We need a plate that spreads the air near each end of a fan filter unit and braces the fan's rails. Quantity: 3,000 a year.

The fan blows about 0.175 m³/s toward each end, above the filter. Measured from the housing's end plane, the motor plate stops at 287.5 mm. Keep a free slot of 90 mm beyond it, and let part of the air through the area from there to the end.

Two rails end 167.5 mm from the end plane. Their flat feet have undersides 177.7 mm below the housing's top and run outward from 235.6 mm off the centre line. At the end plane, the end panel's side flanges are 25 mm deep, with inner faces 571.36 apart. There is 51 mm free below the rails.

In a 2 g knock the fan, 7.7 kg with its motor plate, beam and air guides, pushes the rails sideways with 151 N, half of it at each end. The unit is lifted by hand, so save weight.

This part does two jobs, so it is a perforated plate with a folded edge all round. It is 571.4 x 190 mm in 0.91 mm 5052, sheared, turret punched and folded. In 304 of the same gauge it would weigh three times as much.

The 190 mm length starts where the 90 mm slot ends and runs 30 mm under the rails' feet. Two rivets join it to the feet, 250 mm either side of the centre line. Two more go through its side legs into the end panel's flanges, so the 76 N from the rails passes along the sheet into the corners of the housing.

The 300 holes of 10 mm stand at a pitch of 16 mm, which opens 78.5 / 256 = 31% of the pattern. The plate therefore holds air back from the end of the filter without shutting it off. Legs 20 mm deep on all four sides stiffen the thin sheet, and notched corners let them fold.

The model, in FreeCAD:

```python
"""Baffle. Spreads the air, and braces the rails sideways against an end panel.

The origin is the middle of the plate's top, 177.7 mm below the housing's top, with Z up.
The end plane lies at Y = -102.5. BAFFLE_Y and BAFFLE_RIVET_Y count from the housing's middle.
"""

import FreeCAD as App
import Part
from FreeCAD import Vector

THIN = 0.91
HEAVY = 2.28
RIVET_HOLE = 3.3
SEAM = 0.25  # from a leg's end to the next leg's bend
LENGTH, WIDTH = 1175, 575
BAFFLE_L, BAFFLE_Y, BAFFLE_LEG, BAFFLE_RIVET_Y, BAFFLE_RIVET_IN = 190, 485, 20, 410, 18
PERF_D, PERF_PITCH, PERF_COUNT = 10, 16, (30, 10)
DECK_SCREW_X = 250
UP = Vector(0, 0, 1)
RIGHT = Vector(1, 0, 0)


def block(across, along, top, radius):
    """Block from the foot of the legs up to top, with its two upper edges along Y rounded."""
    box = Part.makeBox(2 * across, 2 * along, BAFFLE_LEG + top, Vector(-across, -along, -BAFFLE_LEG))
    edges = [
        e for e in box.Edges
        if abs(e.CenterOfMass.x) > across - 0.01 and e.CenterOfMass.z > top - 0.01
    ]
    return box.makeFillet(radius, edges)


def strip(t, across, along):
    """Sheet with square bends: a flat top at Z = 0 and a leg down each side."""
    return block(across, along, 0, 2 * t).cut(block(across - t, along, -t, t))


def drill(point, axis, d):
    return Part.makeCylinder(d / 2, 3 * HEAVY, point - axis * (1.5 * HEAVY), axis)


x, y, corner = WIDTH / 2 - 2 * THIN, BAFFLE_L / 2, 2 * THIN + SEAM
baffle = strip(THIN, x, y - corner)
baffle = baffle.fuse(strip(THIN, y, x - corner).rotated(Vector(0, 0, 0), UP, 90)).removeSplitter()

holes = []
for side in (-1, 1):
    holes.append(drill(Vector(side * DECK_SCREW_X, BAFFLE_Y - BAFFLE_RIVET_Y, -THIN), UP, RIVET_HOLE))
    end_rivet = Vector(side * WIDTH / 2, BAFFLE_Y - LENGTH / 2 + BAFFLE_RIVET_IN, -BAFFLE_LEG / 2)
    holes.append(drill(end_rivet, RIGHT, RIVET_HOLE))

columns, rows = PERF_COUNT
for i in range(columns):
    for j in range(rows):
        point = Vector((i - (columns - 1) / 2) * PERF_PITCH, (j - (rows - 1) / 2) * PERF_PITCH, 0)
        holes.append(drill(point, UP, PERF_D))

result = baffle.cut(holes)
Part.show(result)
```
